This piece holds the motor in a robot joint; 6,000 a year. Heights run from the web it stands on, angles from the joint's zero line.

It centres in a 100 mm register, 2 deep, over four M4 threads on a 92 circle (first at 50°), and slides down two 4 mm pins on that circle at 80° and 265°, 32 tall. Inside its foot, twelve M4 screw heads stand on the web on a 77 circle, 84 across in all and 4 high. Stator: 85 across, 10.5 to 33.5; windings 81 across, up to 39. Rear bearing: 37 × 7 from 35, pushed down by a 36.6 mm wave spring 1.5 high.

The end face, at 45, takes a brake (three M3 on 68, first at 90°), four M3 pillars (on 92, first at 25°) and a heat block (two M3 at radius 44.4, 63° and 97°). Wires leave at 0° and 180°. Keep twelve straight 4.5 mm key paths open on a 102 circle, first at 5°. Torque is 2.2 N m. The stator's heat must get out.

Heat and alignment rule this piece, since 2.2 N m is nothing for it. A turned 6061-T6 cup conducts well and keeps stator and bearing on one axis.

The stator is bonded into an 85.05 mm bore with a 7.5 mm wall round it. That wall also holds the long screws, which pass its full height. The end wall is 5 mm thick, and inside it a 43 mm boss carries the bearing, with a ring of space round it for the windings.

The bearing seat is 37.02 mm, so the spring can slide the bearing; a 1.5 mm lip backs the spring.

The key paths would graze the outside, so twelve shallow flutes, 1.2 mm deep, let the key by. Two 10 mm slots through the end wall pass the wires.

The guide holes are 4.2 mm, blind and 33.5 deep. They steer the case before the magnets pull, leave the centring to the register, and shut the pins in.

The part in build123d (millimetres):

```python
"""Large motor case. It stands on the web at z = 44.5, from which the brief's heights run."""

import math
from build123d import *

LEAD_IN = 0.4
PILOT_PLAY = 0.02
BEARING_PLAY = 0.02
CLOSE_PLAY = 0.01
PRESS = 0.01
PITCH = {2.5: 0.45, 3: 0.5, 4: 0.7, 5: 0.8, 6: 1}
CLEARANCE = {2.5: 2.9, 3: 3.4, 4: 4.5, 5: 5.5, 8: 9}
CAP_HEAD = {2.5: (4.5, 2), 3: (5.5, 2.5), 4: (7, 3)}  # ISO 4762: head, key
CAP_SEAT = 0.6
CAP_LIP = 1.2
CAP_BOSS = 1.6
CAP_CLEAR = 0.15
GASKET_ROOM = 1
SEAM_GLAND = 1.3
CARRIER_FLANGE = 2.5
REGISTER = 2
GUIDE_PLAY = 0.2
GUIDE_ANGLES = (80, 265)
RIM_NOTCH = 6
BOARD = 1.6
READER = (4, 4, 0.9)
READER_GAP = 0.6
RING = 2.9
PILLAR_STUD = 6
BRIDGE_PILLAR = 8
HOLE_ANGLE = 15
CASE_ANGLE = 50
PILLAR_ANGLE = 25
BRAKE_ANGLE = 90
SPREADER_ANGLE = 80
SPREADER_HOLES = [(42.5, -13), (42.5, 13)]
SPREADER_SCREW = (3, 20)


class JointSize:
    """One size of joint. Its frame: z up the axis, x along the joint's zero line."""

    def __init__(self, **sizes):
        vars(self).update(sizes)
        self.z_brim = self.flange - self.recess
        self.z_outer = self.z_brim + self.brim
        self.z_heads = self.z_outer + self.bearing_width
        self.z_spline = self.z_heads + 1
        self.z_chamber = self.z_heads + self.screw + 1
        self.z_carrier = self.z_spline + self.spline_width
        self.z_web = self.z_carrier + CARRIER_FLANGE
        self.z_motor = self.z_web + self.web
        self.z_floor = self.z_motor + REGISTER
        self.z_collar = self.z_carrier - 0.7
        self.z_cam = self.z_collar - self.cam_length
        self.z_key = self.z_cam + self.cam_length / 2
        self.z_front = self.z_carrier + self.motor_seal[2] + 1
        self.z_stack = self.z_motor + self.screw + 1 + self.winding
        self.z_roof = self.z_stack + self.stack + self.winding + 1
        self.z_brake = self.z_roof + self.roof
        self.z_spring = self.z_brake - self.lip - self.spring[3]
        self.z_rear = self.z_spring - self.rear[2]
        self.z_end = self.z_brake + self.brake_length - 1.5
        self.z_board = self.z_brake + self.pillar
        self.z_ring = self.z_board - READER[2] - READER_GAP - RING
        self.z_bridge = self.z_board + BOARD + BRIDGE_PILLAR
        self.z_rim = self.height + CAP_CLEAR
        self.z_seat = self.height - CAP_SEAT
        self.z_gasket = self.z_seat - GASKET_ROOM
        self.z_tube = 1 - self.recess
        self.z_nose = self.z_tube + self.tube_seat + 0.8
        self.z_hub = self.z_nose + 1 + self.nose_seal[2]
        self.cup_bore = self.teeth_d - 4 * self.cup_wall
        self.lead_r = self.stator_d / 2 - 5
        self.pin_angle = HOLE_ANGLE + 180 / self.screws
        self.z_pin = self.z_web + self.spline_pin[2] - self.spline_pin[1]
        self.pin_room = self.z_carrier - self.z_pin + 0.5
        self.guide_room = self.guide[1] - self.guide[2] + 1.5
        self.screw_reach = self.output_screw - self.z_heads - self.recess
        self.spline_bore = self.spline_d - CLOSE_PLAY - PRESS
        self.flute_pcd = self.output_pcd - self.key_way + self.flute
        self.rim_notch_pcd = self.output_pcd + self.key_way - RIM_NOTCH
        self.flange_pcd = self.gear_d - 10
        self.flange_pin_angle = self.pin_angle + 180 + 360 / self.screws
        self.seam_groove_d = self.gear_d + 2 * SEAM_GLAND
        self.chamber_d = self.gear_d + 0.5
        self.seat_d = self.d - 2 * CAP_LIP
        self.skirt_d = self.mouth_d - 1
        self.boss = CLEARANCE[self.cap_screw] + 2 * CAP_BOSS


LARGE = JointSize(
    name="Large", axes=(0, 1, 2), d=116, height=135.5, branch_z=73.5, branch_d=115.5, branch_x=65, blend=6,
    cap_d=116, cap_edge=2, cap_height=4, plate_d=94, cap_pcd=107, cap_screw=3,
    wall=4.5, mouth_d=101, rim=11, port_d=94, web=6, web_bore=64, recess=3, flange=3,  # housing
    frame=25, gear_d=110, brim=4, brim_bore=88, cup_wall=0.6, teeth_d=63.5, spline_d=85, spline_width=10,  # gear
    bearing_bore=68, race_d=89, bearing_width=21, cam_length=15, cam_hub=40,
    screw=4, screws=12, output_pcd=102, spline_pcd=77, output_screw=35, spline_screw=25, flange_screw=(3, 10), branch_thread=15,
    key_way=4.5, way_angle=5, head_pocket=7.5, flute=10, spline_pin=(4, 12, 3), guide=(4, 40, 8),  # pins: size, length, pressed in by
    shaft_bore=21, key=(4, 10, 2.5), circlip=(28.6, 1.5, 5, 3.5), tube_bore=17, tube_seat=7, grommet=(6, 4),
    nose_seal=(25, 35, 4), motor_seal=(35, 42, 4), carrier_seal=67, seal_lead=2.5, front=(30, 42, 7), rear=(25, 37, 7), steady=(20, 27, 4),
    stator_d=85, stack=23, gap_d=63, rotor_bore=51, winding=5.5, bare_rim=2.2, slots=18, poles=20, spring=(31, 36.6, 0.4, 1.5),  # motor
    case_d=100, case_pcd=92, case_screw=55, roof=5, lip=1.5, slot=10,
    brake_d=76, brake_length=15, brake_pcd=68, brake_screw=(3, 20), brake_plate=2.5, brake_lead_angle=245,
    motor_ring=(42, 56), output_ring=36, reader_angles=(0, 0, 180), pillar=23, board_d=100, board_notch=14,
    plugs=dict(branch=(32, -26), branch_signals=(37, 11), shaft=(0, -43), shaft_signals=(-12, -22), wrist=(-12, -33), motor=(-29, 29), brake=(-31, -31)),
    power_wire="AWG16 PTFE flex", motor_wire="AWG16 PTFE flex",
    cuts=dict(tube=136, shaft=66, wrist=45, shaft_signals=40, port=50, branch=30, branch_signals=30, motor=62, brake=55),  # free lengths of wire
    gear_torque=87, gear_lasting=140, motor_torque=2.4, brake_torque=2, brake_watts=9, rated=135, peak=150, phase_amps=12, bus_amps=15)


def polar(r, angle, z=None):
    at = (r * math.cos(math.radians(angle)), r * math.sin(math.radians(angle)))
    return at if z is None else (*at, z)


def stepped(z, *steps, bore=False, edge=LEAD_IN):
    """(diameter, z) corners of a stepped shaft or bore that starts at z. Each step is (diameter, end).

    Proud corners are chamfered, and two fits of one size meet in a slope.
    """
    way, air = (-1, 1e3) if bore else (1, -1e3)
    sizes, corners = [air, *(d for d, _ in steps), air], []
    for (d, end), before, after in zip(steps, sizes, sizes[2:]):
        broken = d - 2 * way * edge
        corners += [(broken, z), (d, z + edge)] if d and way * (d - before) > 3 * edge else [(d, z + (abs(d - before) < 0.1))]
        corners += [(d, end - edge), (broken, end)] if d and way * (d - after) > 3 * edge else [(d, end)]
        z = end
    return corners


def half_section(outside, inside=(), rounds=()):
    """The face between two runs of (diameter, z) corners, to revolve about z. rounds: (corner, radius)."""
    with BuildSketch(Plane.XZ) as section:
        with BuildLine():
            Polyline(*[(d / 2, z) for d, z in (*outside, *reversed(inside))], close=True)
        make_face()
        for (d, z), radius in rounds:
            fillet(section.vertices().sort_by_distance((d / 2, z, 0))[0], radius)
    return section.sketch


def band(bore, d, low, high):
    """Half section of a plain ring."""
    return half_section([(d, low), (d, high)], [(bore, low), (bore, high)])


def up(z):
    return Plane.XY.offset(z)


def sink(d, depth):
    """A flat-bottomed hole under each current location."""
    Cylinder(d / 2, depth, align=(Align.CENTER, Align.CENTER, Align.MAX), mode=Mode.SUBTRACT)


def tap(m, depth):
    """A thread, and its tap drill two pitches deeper."""
    sink(m, depth)
    sink(m - PITCH[m], depth + 2 * PITCH[m])


def key_ways(j, pcd):
    """Places on a circle of that diameter, each in line with one of the twelve key paths."""
    return PolarLocations(pcd / 2, j.screws, j.way_angle)


def guide_places(j):
    return [polar(j.case_pcd / 2, angle) for angle in GUIDE_ANGLES]


def motor_case_profile(j):
    heads = j.spline_pcd + CAP_HEAD[j.screw][0]
    relief = [(heads + 1.7, j.z_motor + j.screw + 1)] if heads + 1 > j.stator_d else []
    return (stepped(j.z_motor, (j.case_d - PILOT_PLAY, j.z_brake)),
            stepped(j.z_motor, *relief, (j.stator_d + 0.05, j.z_stack + j.stack), (j.stator_d - 2, j.z_rear),
                    (j.rear[1] + BEARING_PLAY, j.z_brake - j.lip), (j.spring[0] - 0.5, j.z_brake), bore=True, edge=0.3))


def spreader_places():
    return [tuple(Vector(hole).rotate(Axis.Z, SPREADER_ANGLE))[:2] for hole in SPREADER_HOLES]


L = LARGE
j = L

with BuildPart() as case:
    revolve(half_section(*motor_case_profile(j)), Axis.Z)
    revolve(band(j.rear[1] + 6, j.stator_d - 2, j.z_rear, j.z_roof), Axis.Z, mode=Mode.SUBTRACT)  # room for the end windings
    with BuildSketch(up(j.z_brake)), PolarLocations(j.case_d / 2, 2):  # ways for the harness and the motor's leads
        SlotCenterToCenter(j.case_d - 2 * j.lead_r, j.slot)
    extrude(amount=-j.roof - 1, mode=Mode.SUBTRACT)
    with Locations(up(j.z_brake)):
        with PolarLocations(j.case_pcd / 2, 4, CASE_ANGLE):
            sink(CLEARANCE[j.screw], j.z_brake - j.z_motor)
        with PolarLocations(j.case_pcd / 2, 4, PILLAR_ANGLE):
            tap(3, PILLAR_STUD + 1)
        with PolarLocations(j.brake_pcd / 2, 3, BRAKE_ANGLE):
            sink(j.brake_screw[0], j.roof)
        with key_ways(j, j.flute_pcd):
            sink(j.flute, j.z_brake - j.z_motor)
        if j is LARGE:
            with Locations(*spreader_places()):
                tap(SPREADER_SCREW[0], PILLAR_STUD + 1)
    with Locations(up(j.z_motor + j.guide_room)), Locations(*guide_places(j)):
        sink(j.guide[0] + GUIDE_PLAY, j.guide_room)

result = case.part
```
